- Holds a magnetic position tape straight beside the magnet track of a linear motor.
- Datum: lower inner edge at the front end; x outward from the track, y along it, z up from the bed.
- The track's side, at x = 0, is the straight edge to lie against.
- Tape: self-adhesive, 10 mm wide, 1 mm thick, 399 mm long. Its centre line must lie at x = 16 and its top at z = 4.5.
- Bed: M4 threads at x = 5.5, y = 76, 172, 268 and 364.
- A reading head passes over with its underside at z = 8.3. Its nose, from x = 9.5 to 22.5, comes down to z = 4.6.
- The machine leaves 40 mm of width from the track's side.
- Only light handling loads; oil mist and dust.
- 1,500 a year.

Everything that places the tape runs the full length, so the section can do the work. I extrude a 27.5 × 4 mm strip in 6063, cut it to 400 mm, mill the ends, drill four holes and anodise it.

The tape's top at 4.5 mm puts its seat at 3.5 mm. A groove 0.5 mm deep in the 4 mm strip gives that height, and also a wall to lay the tape against. The inner wall is at x = 11, which brings the tape's centre to 16. The groove is 14 mm wide, so 4 mm stays free on the outer side and only one wall guides.

The holes are 4.5 mm with a light countersink at the mouth. They want low-head screws: a 2.8 mm head finishes at 6.8 mm, 1.5 mm under the reading head, and its 7 mm diameter stays 0.5 mm clear of the nose. A fine vee runs the full length at x = 7.5.

CAD program (OpenSCAD, mm):

```openscad
// Scale carrier.

$fn = 96;
eps = 0.01;

CLEAR = 4.5;  // clearance hole for M4
POLE = 12;  // half the magnetic period
PLATE_SCREW_PITCH = 4 * POLE;
CARRIER_L = 400;
CARRIER_W = 27.5;
CARRIER_T = 4;
CARRIER_EDGE = 0.3;
GROOVE_X = 11;
GROOVE_W = 14;
GROOVE_DEPTH = 0.5;
LINE_X = 7.5;  // fine vee along the holes
LINE_W = 0.6;
CARRIER_CSK = 5.4;  // for low-head screws, DIN 7984, which stay under the head
CARRIER_HOLES = [for (k = [0:3]) [5.5, 76 + k * 2 * PLATE_SCREW_PITCH]];

module carrier_outline() {
    w = CARRIER_W;
    t = CARRIER_T;
    e = CARRIER_EDGE;
    floor_z = CARRIER_T - GROOVE_DEPTH;
    polygon([
        [0, 0], [w, 0], [w, t - e], [w - e, t],
        [GROOVE_X + GROOVE_W, t], [GROOVE_X + GROOVE_W, floor_z],
        [GROOVE_X, floor_z], [GROOVE_X, t],
        [LINE_X + LINE_W / 2, t], [LINE_X, t - LINE_W / 2], [LINE_X - LINE_W / 2, t],
        [e, t], [0, t - e]
    ]);
}

// Through hole with a 90 degree countersink, its top at z = 0
module countersunk_hole(d, csk, depth) {
    sink = (csk - d) / 2;
    translate([0, 0, -depth - eps])
        cylinder(d = d, h = depth + 2 * eps);
    translate([0, 0, -sink])
        cylinder(d1 = d, d2 = csk + 2 * eps, h = sink + eps);
}

module scale_carrier() {
    difference() {
        translate([0, CARRIER_L, 0])
            rotate([90, 0, 0])
                linear_extrude(CARRIER_L)
                    carrier_outline();
        for (p = CARRIER_HOLES)
            translate([p[0], p[1], CARRIER_T])
                countersunk_hole(CLEAR, CARRIER_CSK, CARRIER_T);
    }
}

scale_carrier();
```
